Each of twelve slots in an 80 mm long stator stack needs a lining between its 400 V coils and the steel, with a surface path of at least 3 mm where the coils leave the stack. The slot lies between teeth 6.4 mm wide, 30 degrees apart, and runs from 26.6 to 38 mm out along each tooth, with 0.5 mm corners; its mouth, 2.6 mm wide, must stay open for winding, after which a closing wedge laps 1.9 mm over the lining on each side. Space taken here is lost to copper, the winding runs at about 110 °C, and 7,200 are used a year.

Thin film gives the copper the most room: 0.25 mm of class F polyester laminate (DMD) insulates the slot and stands the heat.

The liner is 86 mm long, so 3 mm stands out of the stack at each end. From a wire at the film's edge to the steel, the surface path is 3 + 0.25 = 3.25 mm.

In section it follows the slot: two flanks, a floor with a slight knee in the middle, and two lips 2.5 mm wide that turn in under the teeth's shoes. The lips leave the mouth open and give the wedge more than the 1.9 mm it laps.

A flat blank is cut by laser and folded hot over a form, in five folds. The 0.5 mm outer radius at the folds matches the slot's corners, so the flanks and floor lie flat against the steel.

CAD program (FreeCAD, mm):

```python
"""Slot liner. Class F film between coils and steel, with a cuff beyond each end of the stack"""

import math
import FreeCAD as App
import Part
from FreeCAD import Vector

STACK_L = 80
SLOTS = 12
TOOTH_W, SHOE, SLOT_FLOOR, SLOT_R = 6.4, 26.6, 38, 0.5  # SHOE and SLOT_FLOOR lie along the tooth
HALF_PITCH = 180 / SLOTS
FILM_T = 0.25
LINER_LIP = 2.5
LINER_OUT = 3
FILM_L = STACK_L + 2 * LINER_OUT


def turned(point, angle):
    """A point of the XY plane, turned about the origin."""
    c, s = math.cos(math.radians(angle)), math.sin(math.radians(angle))
    return (point[0] * c - point[1] * s, point[0] * s + point[1] * c, *point[2:])


def rounded(corners):
    """A face from corners (x, y) or (x, y, radius)."""
    points = [Vector(c[0], c[1], 0) for c in corners]
    bends = []  # the points of each corner along the outline: one if sharp, three if round
    for i, corner in enumerate(corners):
        p = points[i]
        if len(corner) == 2:
            bends.append([p])
            continue
        radius = corner[2]
        back = (points[i - 1] - p).normalize()
        ahead = (points[(i + 1) % len(points)] - p).normalize()
        half = back.getAngle(ahead) / 2
        setback = radius / math.tan(half)
        middle = p + (back + ahead).normalize() * (radius / math.sin(half) - radius)
        bends.append([p + back * setback, middle, p + ahead * setback])
    edges = []
    for i, bend in enumerate(bends):
        edges.append(Part.LineSegment(bends[i - 1][-1], bend[0]).toShape())
        if len(bend) == 3:
            edges.append(Part.Arc(*bend).toShape())
    return Part.Face(Part.Wire(edges))


def liner_corners(inset):
    """The liner's outer (inset 0) or inner face, from lip to lip, about the X axis."""
    r, flank = SLOT_R - inset, inset + TOOTH_W / 2
    upper = [turned(p, HALF_PITCH) for p in ((SHOE + inset, -TOOTH_W / 2 - LINER_LIP), (SHOE + inset, -flank, r), (SLOT_FLOOR - inset, -flank, r))]
    return [(p[0], -p[1], *p[2:]) for p in upper] + [((SLOT_FLOOR - inset) / math.cos(math.radians(HALF_PITCH)), 0, r)] + upper[::-1]


profile = rounded(liner_corners(0) + liner_corners(FILM_T)[::-1])

result = profile.extrude(Vector(0, 0, FILM_L))
Part.show(result)
```
